- The rear face of the cover over a mower's tank and electrics.
- Datum: x from the machine's middle, y forward from the cutter axis, z above ground.
- The cover's upper shell, 1.5 mm steel, leaves an opening. Its edge runs, on each side, through (x, y, z) 342, -616, 476, then 345, -584, 567, then 434, -531, 476. The floor below is at z 291.
- Two tail lamps lie behind the face, centred at x ±202, z 393. Each has a lens 134 × 48 mm and two M6 bolts 158 mm apart.
- A charging socket at x 0, z 355 needs a 22.5 mm hole and two M4 screws 40 mm apart.
- Branches and posts strike it; rain and clippings must stay out.
- 300 a year.

The edge points lie on flat planes, so folded sheet fills the opening exactly. I use 1.5 mm DC01, the same thickness as the shell, so that the seams weld and dress evenly. At 300 a year no press tool is needed.

One blank gives five faces: a rear wall 684 mm wide, a slanted panel at each corner that runs forward to x ±434, and above each a triangle up to the shell's upper rear corner. That takes only four bends. The slanted corners also stiffen the wide wall and slide off obstacles.

In front of each lens I don't cut one large window. There are five upright slots of 11 × 48 mm and three level ones of 51 × 12 mm. The bars left between them, 5 and 6 mm wide, keep branches off the lens and let most of the light out. The outermost upright slot ends 66.5 mm from the lamp's middle, the lens at 67 mm. With the upright slots 3 mm further out, it would run 2.5 mm past the lens, where only the lamp's narrow rim keeps rain out. As drawn, a bar of 7 mm is left between the upright and the level slots.

Lamp and socket holes are laser cut in the same blank before bending. The finish is powder coat.

CAD program (build123d, mm):

```python
"""Housing back."""

from math import cos, radians, sin, tan
from build123d import *

SIDES = LEFT, RIGHT = -1, 1
CLEAR = {3: 3.4, 4: 4.5, 5: 5.5, 6: 6.6, 8: 9, 10: 11, 12: 13, 20: 21}  # clearance holes
SEAM_GAP = 0.2  # root gap of welded sheet seams
SIDE_X = 434
FRAME_TOP = 395
FRAME_REAR = -530
TRAY_Z = 291
SPROCKET = (-303, 312)
SKIN_T, SKIN_R, SEAM_Y, SEAM = 1.5, 2.5, -217, 3
TOP_X, TOP_Z, SHOULDER_Z = 345, 591, 496
HOUSING_FALL = 3.7
HOUSING_TOP_Y, HOUSING_REAR, HOUSING_CORNER_X = -584, -616, 342
TAIL_LAMP, LAMP_BOLTS, SOCKET_Z, SOCKET_BOLTS = (202, 393), 158, 355, 40
PANEL_HOLE = 22.5


def symmetric(half):
    """An outline from its right half."""
    return [*half, *[(-p[0], *p[1:]) for p in reversed(half) if p[0]]]


def bosses(spots, d, low, high, plane=Plane.XY, mode=Mode.ADD):
    """Feature: round bosses at points of that plane."""
    with BuildSketch(plane.offset(low)) as sketch:
        with Locations(*spots):
            Circle(d / 2)
    extrude(sketch.sketch, amount=high - low, dir=plane.z_dir, mode=mode)


def holes(spots, d, low=-50, high=50, plane=Plane.XY):
    bosses(spots, d, low, high, plane, Mode.SUBTRACT)


def folded(facets, inside, t, r, base=0):
    """Feature: sheet folded over facets (outer corners, number of the facet that it is bent from), as far as they hang on the facet base.
    Other edges that two facets share are welded seams. inside is a point within the shell."""
    rims, normals, blank = [], [], []
    for points, parent in facets:
        blank.append(len(blank) if parent is None else blank[parent])
        rim = [Vector(p) for p in points]
        normal = sum((a.cross(b) for a, b in zip(rim, rim[1:] + rim[:1])), Vector()).normalized()
        way = 1 if normal.dot(rim[0] - Vector(inside)) > 0 else -1
        rims.append(rim[::way])
        normals.append(normal * way)
    edges = [(k, a, b) for k, rim in enumerate(rims) for a, b in zip(rim, rim[1:] + rim[:1])]
    beyond = lambda a, b: next((k for k, c, d in edges if min((a - d).length, (b - c).length) < 0.01 and (b - a).get_angle(c - d) < 0.01), None)
    bends, solids = {}, []
    own = [k for k in range(len(facets)) if blank[k] == base]
    for k in own:
        rim, normal, lines = rims[k], normals[k], []
        for a, b in zip(rim, rim[1:] + rim[:1]):
            other, way = beyond(a, b), (b - a).normalized()
            bent = other is not None and (facets[k][1] == other or facets[other][1] == k)
            back = 0 if other is None else (r * bent + t) * tan(radians(normal.get_angle(normals[other])) / 2) + SEAM_GAP / 2 * (not bent and blank[k] == blank[other])
            lines.append((a + normal.cross(way) * back, way, other if bent else None))
        trimmed = [q + v * ((p - q).cross(u).dot(normal) / v.cross(u).dot(normal)) for (p, u, _), (q, v, _) in zip(lines[-1:] + lines, lines)]
        solids.append(Solid.extrude(Face(Wire.make_polygon(trimmed)), normal * -t))
        for i, (_, way, other) in enumerate(lines):
            if other is not None:
                after = (i + 1) % len(lines)
                relief = [t * (lines[j][2] is not None) for j in (i - 1, after)]
                bends[k, other] = trimmed[i] + way * relief[0], trimmed[after] - way * relief[1]
    for k in own:
        parent = facets[k][1]
        if parent is not None:
            (a, b), (c, d), down = bends[parent, k], bends[k, parent], -normals[parent]
            way = (b - a).normalized()
            a, b = a + way * max(0, (d - a).dot(way)), b + way * min(0, (c - b).dot(way))
            strip = Face(Wire.make_polygon([a, b, b + down * t, a + down * t]))
            solids.append(Solid.revolve(strip, normals[parent].get_angle(normals[k]), Axis(a + down * (r + t), way)))
    add(solids)


ACROSS = Plane((0, 0, 0), (1, 0, 0), (0, -1, 0))  # x across, y up, z to the rear


def sloped(angle):
    """The plane that rises forward by that angle through y = SEAM_Y, z = TOP_Z: the top of the seam, where this cover meets the hood in front of it."""
    return Plane((0, SEAM_Y, TOP_Z), (1, 0, 0), (0, -sin(radians(angle)), cos(radians(angle))))


def shoulder(top, side):
    """The sloping shoulder beside a top plane: x runs forward from the seam, z out."""
    edge = Vector(side * TOP_X, SEAM_Y, TOP_Z)
    normal = (Vector(side * SIDE_X, SEAM_Y, SHOULDER_Z) - edge).cross(top.y_dir) * side
    return Plane(edge, top.y_dir, normal.normalized())


def onto(plane, x, y):
    """The point of a plane above x, y."""
    o, n = plane.origin, plane.z_dir
    return x, y, o.Z - (n.X * (x - o.X) + n.Y * (y - o.Y)) / n.Z


def under(point, z):
    return point[0], point[1], z


def flipped(points):
    return [(-x, y, z) for x, y, z in points]


def with_sides(middle, side):
    """Facets in the middle, then those of the right side and their mirror images; side facets count on from the middle ones."""
    return middle + side + [(flipped(points), k if k < len(middle) else k + len(side)) for points, k in side]


HOUSING_TOP = sloped(HOUSING_FALL)
HOUSING_FRONT = SEAM_Y - SEAM / 2
REAR_WALL = ACROSS.offset(-HOUSING_REAR)


def lamp_bolts(lamp):
    return [(side * lamp[0] + way * LAMP_BOLTS / 2, lamp[1]) for side in SIDES for way in SIDES]


def housing_facets():
    """The housing hangs on the top (0), its back on the rear wall (2)."""
    slope = shoulder(HOUSING_TOP, RIGHT)
    front, back = (onto(HOUSING_TOP, TOP_X, y) for y in (HOUSING_FRONT, HOUSING_TOP_Y))
    hip, knee = (onto(slope, SIDE_X, y) for y in (HOUSING_FRONT, FRAME_REAR - 1))
    crease = (HOUSING_CORNER_X, HOUSING_REAR, knee[2])
    return with_sides(
        [(symmetric([front, back]), None), (symmetric([back, crease]), 0), (symmetric([crease, under(crease, TRAY_Z)]), None)],
        [([front, back, knee, hip], 0), ([hip, knee, under(knee, FRAME_TOP), under(hip, FRAME_TOP)], 3),
         ([crease, knee, under(knee, TRAY_Z), under(crease, TRAY_Z)], 2), ([back, crease, knee], 5)])


with BuildPart() as back:
    folded(housing_facets(), (0, SPROCKET[0], FRAME_TOP), SKIN_T, SKIN_R, base=2)
    for side in SIDES:
        with BuildSketch(REAR_WALL):
            with Locations((side * (TAIL_LAMP[0] + 29), TAIL_LAMP[1])):  # the outermost slot ends 0.5 inside the lens's end
                with GridLocations(16, 0, 5, 1):
                    Rectangle(11, 48)
            with Locations((side * (TAIL_LAMP[0] - 41), TAIL_LAMP[1])):
                with GridLocations(0, 18, 1, 3):
                    Rectangle(51, 12)
        extrude(amount=-2 * SKIN_T, mode=Mode.SUBTRACT)
    holes(lamp_bolts(TAIL_LAMP), CLEAR[6], -3, 3, REAR_WALL)
    holes([(0, SOCKET_Z)], PANEL_HOLE, -3, 3, REAR_WALL)
    holes([(side * SOCKET_BOLTS / 2, SOCKET_Z) for side in SIDES], CLEAR[4], -3, 3, REAR_WALL)

result = back.part
```
